Closes the ABS water tank of a window cleaning robot for good and carries the fan. Origin: robot's centre, at the glass; z up; mm.
- Tank rim z=32.5: 95.7×167.7 outside, R6, wall 1.65; air duct Ø59.7/56.4 in its middle.
- Exhaust duct below, same level: |x|<26, y=86–120, wall 1.3.
- Spinning fan inlet Ø33.3 enters at the centre.
- Fan housing: spiral wall 1.8 thick standing at z=34.3, inner radii 37.5, 40.1, 42.7 about (1.3,−1.3), (−1.3,−1.3), (−1.3,1.3), clockwise from x=−19; then a duct x=−44 to −19, which turns 45° toward +x at y=56 (outer wall) and 48 (inner); outlet |x|<22, y=88–118; 2.2 screws at z=40.3: (37,−30), (−37.5,−34), (30,35), (−36,75).
- Circuit board at z=38: (−40,−50), (35,−50).
- Water outlet (0,46): hose bore 2.5 above, Ø3.1 elbow stem below.
- Umbrella valve Ø8.4, stem 2.4, at (20,70).
- Hoses Ø4.5 pass at x=43, z=52 and 57.
- Up to 5 kPa suction in the air duct; no leaks in any position.
- 60,000 a year.

The tank is ABS and never opens again, so the lid is ABS too and is welded on ultrasonically. Ridges 0.3 mm high run round the rim and round the air duct, and melt into the tank. Shallow ribs beside both seams centre the lid first.

The plate is 1.8 mm thick and continues rearward as the roof of the exhaust duct, with a window for the fan's outlet. Suction pulls on the ring inside the air duct with only about 8 N. The inlet hole is 34.1 mm, so about 0.4 mm remains round the spinning neck. That is small enough to limit leakage back.

On top, a rib 1.5 mm high follows the fan housing's wall outside, which centres it and laps the joint. Bosses of 4.8 mm carry fan and board. The water outlet is a hose tail above and a press bore below, in one piece. Two upright forks hold the hoses. Three small holes above the valve let air into the tank.

CAD program (CadQuery, mm):

```python
"""Tank lid."""

import math
import cadquery as cq

THIN = 1.6
DRAFT = 1
RIB_DRAFT = 0.6
SMALL_PILOT = 1.75
SMALL_BOSS = 4.8
RIDGE_W, RIDGE_H = 0.55, 0.3  # energy director, which melts into the other face in an ultrasonic weld
EXHAUST = (26, 86, 120.2)
BARB_D = 3.2
BARB_BORE = 1.2
BARB_H = 8
TUBE_D = 4.5
TUBE_X, TUBE_Z, SUCTION_Z, TUBE_CLIPS = 43, 57, 52, (-39, 20)
TANK_HALF, TANK_WALL, TANK_TOP, LID_TOP, DUCT_D = (48, 84), 1.8, 32.5, 34.3, 60  # holds 150 ml
TANK_R = 6
OUTLET = (0, 46)
VENT = (20, 70)
PICKUP_Z = 26.4
ELBOW = 4.4
EYE_D = 30.4
EYE_GAP = 0.4
VOLUTE = 37.5
VOLUTE_STEP = 2.6
VOLUTE_TONGUE = -19
OUTLET_HALF, OUTLET_BENDS, OUTLET_END = 22, (56, 48), 118.2  # bends: outer and inner wall
FAN_EARS = [(37, -30), (-37.5, -34), (30, 35), (-36, 75)]
FAN_EAR_Z = 40.3
BOARD_Z = 38
LID_POSTS = [(-40, -50), (35, -50)]


def level(z):
    return cq.Workplane("XY", origin=(0, 0, z))


def polar(r, angle, centre=(0, 0)):
    return centre[0] + r * math.cos(math.radians(angle)), centre[1] + r * math.sin(math.radians(angle))


def turned(*profile):
    """A profile of (radius, z) revolved about z."""
    return cq.Workplane("XZ").polyline(profile).close().revolve(360, (0, 0, 0), (0, 1, 0))


def pilot(d, z0, z1):
    """A cored screw hole from z0 down to z1, with a lead-in."""
    return turned((0, z0), (d / 2 + 0.3, z0), (d / 2 + 0.04, z0 - 0.5), (d / 2 - 0.04, z1), (0, z1))


def tank_edge(grow):
    x, y = TANK_HALF
    return cq.Workplane().rect(2 * (x - TANK_R), 2 * (y - TANK_R)).offset2D(TANK_R + grow)


def duct_edge(grow):
    return cq.Workplane().circle(DUCT_D / 2 + grow)


def volute_scroll(grow):
    """Three arcs that widen clockwise from the tongue."""
    r, e = [VOLUTE + grow + k * VOLUTE_STEP for k in range(3)], VOLUTE_STEP / 2
    centres = [(e, -e), (-e, -e), (-e, e)]
    return (
        cq.Workplane()
        .moveTo(*polar(r[0], 150, centres[0]))
        .threePointArc(polar(r[0], 60, centres[0]), polar(r[0], 0, centres[0]))
        .threePointArc(polar(r[1], -45, centres[1]), polar(r[1], -90, centres[1]))
        .threePointArc(polar(r[2], -135, centres[2]), polar(r[2], 180, centres[2]))
        .close()
    )


def volute_duct(grow):
    """The duct, which swings over at 45 degrees to end above the exhaust well."""
    e = VOLUTE_STEP / 2
    side = -e - (VOLUTE + grow + 2 * VOLUTE_STEP)
    tongue, half, mitre = VOLUTE_TONGUE + grow, OUTLET_HALF + grow, grow * math.tan(math.pi / 8)
    outer, inner = OUTLET_BENDS[0] + mitre, OUTLET_BENDS[1] - mitre
    return cq.Workplane().polyline([
        (side, e), (side, outer), (-half, outer - half - side), (-half, OUTLET_END + grow),
        (half, OUTLET_END + grow), (half, inner + half - tongue), (tongue, inner), (tongue, e),
    ]).close()


def frustum(shape, grow0, z0, grow1, z1):
    """The outline shape(grow0) on the level z0, lofted to shape(grow1) on z1."""
    wires = [shape(grow).val().moved(cq.Location((0, 0, z))) for grow, z in ((grow0, z0), (grow1, z1))]
    return cq.Workplane(obj=cq.Solid.makeLoft(wires, True))


def band(outer, inner, z0, z1, lean, *shapes):
    """A rim between two offsets of the joined shapes, its walls leaning in by the draft from z0 to z1."""
    draw = abs(z1 - z0) * math.tan(math.radians(lean))
    rim = frustum(shapes[0], outer, z0, outer - draw, z1)
    for shape in shapes[1:]:
        rim = rim.union(frustum(shape, outer, z0, outer - draw, z1))
    for shape in shapes:
        rim = rim.cut(frustum(shape, inner, z0, inner + draw, z1))
    return rim


# plate, with the cover of the exhaust well
thickness = LID_TOP - TANK_TOP
half, front, rear = EXHAUST
lid = level(TANK_TOP).rect(2 * (TANK_HALF[0] - TANK_R), 2 * (TANK_HALF[1] - TANK_R)).offset2D(TANK_R - 0.15).extrude(thickness)
lid = lid.union(
    level(TANK_TOP).center(0, (front + rear) / 2).rect(2 * (half - 1), rear - front - 2).offset2D(1 + THIN).extrude(thickness)
)
lid = lid.union(level(TANK_TOP).center(0, TANK_HALF[1]).rect(2 * (half + THIN), 10).extrude(thickness))

# locating rims and energy directors underneath
lid = lid.union(band(-TANK_WALL - 0.1, -TANK_WALL - 1.3, TANK_TOP, TANK_TOP - 1.5, 3, tank_edge))
lid = lid.union(band(1.2, -0.05, TANK_TOP, TANK_TOP - 1.5, 3, duct_edge))
for edge in (tank_edge, duct_edge):
    lid = lid.union(band(RIDGE_W / 2 - 1, -RIDGE_W / 2 - 1, TANK_TOP, TANK_TOP - RIDGE_H, 40, edge))

# it centres the fan housing and laps its seam
lid = lid.union(band(TANK_WALL + 1.1, TANK_WALL + 0.08, LID_TOP, LID_TOP + 1.5, 6, volute_scroll, volute_duct))

# tube clips
clips = [(TUBE_X, y) for y in TUBE_CLIPS]
clip_top = TUBE_Z + 3.5
lid = lid.union(level(LID_TOP).pushPoints(clips).rect(7.2, 2.6).extrude(clip_top - LID_TOP, taper=RIB_DRAFT))
lid = lid.cut(
    level(clip_top).pushPoints(clips).rect(TUBE_D - 0.1, 4).extrude(SUCTION_Z - TUBE_D / 2 - clip_top, taper=RIB_DRAFT)
)

# screw bosses for the fan and the board
lid = lid.union(level(LID_TOP).pushPoints(FAN_EARS).circle(SMALL_BOSS / 2).extrude(FAN_EAR_Z - LID_TOP, taper=DRAFT))
for x, y in FAN_EARS:
    lid = lid.cut(pilot(SMALL_PILOT, FAN_EAR_Z, LID_TOP).translate((x, y, 0)))
lid = lid.union(level(LID_TOP).pushPoints(LID_POSTS).circle(SMALL_BOSS / 2).extrude(BOARD_Z - LID_TOP, taper=DRAFT))
lid = lid.union(level(TANK_TOP).pushPoints(LID_POSTS).circle((SMALL_BOSS - 0.6) / 2).extrude(-2))
for x, y in LID_POSTS:
    lid = lid.cut(pilot(SMALL_PILOT, BOARD_Z, TANK_TOP - 0.5).translate((x, y, 0)))

# outlet: a hose tail for 2.5 mm tube above, the pickup's socket below
r, mouth = (BARB_D - 0.16) / 2, PICKUP_Z + ELBOW / 2  # the pickup's elbow is pressed in
lid = lid.union(level(TANK_TOP).center(*OUTLET).circle((BARB_D + 2.6) / 2).extrude(mouth - TANK_TOP, taper=DRAFT))
barb_r, barb_top = BARB_D / 2, LID_TOP + BARB_H
ridge = barb_top - 3
barb = turned(
    (0, LID_TOP), (barb_r + 0.05, LID_TOP), (barb_r - 0.05, ridge - 0.3), (barb_r + 0.1, ridge), (barb_r - 0.25, barb_top), (0, barb_top)
)
lid = lid.union(barb.translate((*OUTLET, 0)))
lid = lid.cut(level(TANK_TOP).center(*OUTLET).circle((BARB_BORE + 0.2) / 2).extrude(barb_top - TANK_TOP, taper=RIB_DRAFT))
socket = turned((0, mouth), (r + 0.3, mouth), (r, mouth + 0.5), (r, TANK_TOP), (0, TANK_TOP))
lid = lid.cut(socket.translate((*OUTLET, 0)))

# exhaust opening, fan eye and vent
front += 2
lid = lid.cut(
    level(TANK_TOP)
    .center(0, (front + OUTLET_END) / 2)
    .rect(2 * (OUTLET_HALF - 1), OUTLET_END - front - 2)
    .offset2D(1)
    .extrude(thickness)
)
lid = lid.cut(level(TANK_TOP).circle((EYE_D + 2.9 + 2 * EYE_GAP) / 2).extrude(thickness))
lid = lid.cut(level(TANK_TOP).pushPoints([VENT]).circle(2.2 / 2).extrude(thickness))
lid = lid.cut(level(TANK_TOP).pushPoints([polar(2.9, a, VENT) for a in (0, 120, 240)]).circle(1.2 / 2).extrude(thickness))

result = lid
```
